- Wanted: the tread of a cleaning robot's drive wheel, for tiles, wood and short carpet. It must grip and leave no marks.
- Hub: ABS rim, 59 mm across and 18 mm wide. In its middle is a ridge 2 mm wide and 1 mm high, cut by six notches 6 mm wide.
- Rolling diameter: 71 mm, since the axle's height of 35.5 mm sets the machine's ground clearance.
- Room, from the rim's middle plane: walls at 10.2 mm on one side and 10.5 mm on the other, at the axle's height. The top of the tyre reaches through a window in the hood over the wheel, whose edges stand at 9.6 mm and 9.9 mm. Nearest surface round it at a radius of 36.7 mm.
- Loads: 62 N radial at worst; 0.8 N m at stall, which is 23 N at the tread.
- Speed: 81 rpm, both ways.
- Two per machine, 60,000 a year.

TPE grips smooth floors and can be injection moulded straight onto the ABS hub, which saves a fitting step and any glue. The rubber fills the ridge's six notches, so the 23 N at the tread can't turn the tyre on its rim.

The tyre is 6 mm thick and as wide as the rim, which leaves 0.6 mm on one side and 0.9 mm on the other in the hood's window, where it is tightest. Its edges are rounded by 1 mm, and it is 0.1 mm lower there than in the middle.

For carpet the tread has two rows of 18 blocks, parted by grooves 2 mm deep. The rows are half a pitch apart, so a groove in one always lies beside a block in the other and the wheel rolls evenly. Four millimetres of rubber remain under the grooves, and three over the ridge.

The grooves widen outward and run from each side to the middle. The mould parts between the rows, and each half draws its own grooves sideways.

The part in FreeCAD (millimetres):

```python
"""Tyre."""

import math
import FreeCAD as App
import Part
from FreeCAD import Vector

DRAFT = 0.6
WHEEL_D, WHEEL_WIDTH, TREAD_BLOCKS, TREAD_DEPTH = 71, 18, 18, 2
HUB_D = 59

ORIGIN, X, Z = Vector(0, 0, 0), Vector(1, 0, 0), Vector(0, 0, 1)


def make_wheel_hub():
    """z = 0 is the tyre's middle. Only the outside of the hub, which shapes the tyre."""
    half, r = WHEEL_WIDTH / 2, HUB_D / 2
    corners = [(0, -half), (r - 0.1, -half), (r, -1), (r + 1, -1), (r + 1, 1), (r, 1), (r - 0.1, half), (0, half), (0, -half)]
    profile = Part.Face(Part.makePolygon([Vector(x, 0, z) for x, z in corners]))
    hub = profile.revolve(ORIGIN, Z, 360)
    notch = Part.makeBox(2, 6, 2, Vector(r, -3, -1))  # notches in the ridge key the tyre
    return hub.cut([notch.rotated(ORIGIN, Z, i * 60) for i in range(6)])


def make_groove():
    """The gap between two blocks, open at the tyre's side. It narrows towards the middle."""
    half, base = WHEEL_WIDTH / 2, WHEEL_D / 2 - TREAD_DEPTH
    slope = (2.3 - 1.5) / 3

    def section(z):
        inset = (half - z) * math.tan(math.radians(DRAFT))
        x0, x1 = base + inset, base + 3 - inset
        y0, y1 = [1.5 + slope * (x - base) - inset * math.hypot(1, slope) for x in (x0, x1)]
        return Part.makePolygon([Vector(x0, -y0, z), Vector(x1, -y1, z), Vector(x1, y1, z), Vector(x0, y0, z), Vector(x0, -y0, z)])

    return Part.makeLoft([section(half), section(0)], True, True)


def make_tyre():
    """Moulded over the hub: two rows of blocks, half a pitch apart."""
    half = WHEEL_WIDTH / 2
    row = Part.makeCone(WHEEL_D / 2, WHEEL_D / 2 - 0.1, half)
    row = row.makeFillet(1, [e for e in row.Edges if e.CenterOfMass.z > half - 0.01])
    groove = make_groove()
    row = row.cut([groove.rotated(ORIGIN, Z, i * 360 / TREAD_BLOCKS) for i in range(TREAD_BLOCKS)])
    upper = row.rotated(ORIGIN, Z, 90 + 90 / TREAD_BLOCKS)
    lower = upper.rotated(ORIGIN, X, 180)
    return upper.fuse(lower).cut(make_wheel_hub())


result = make_tyre()
Part.show(result)
```
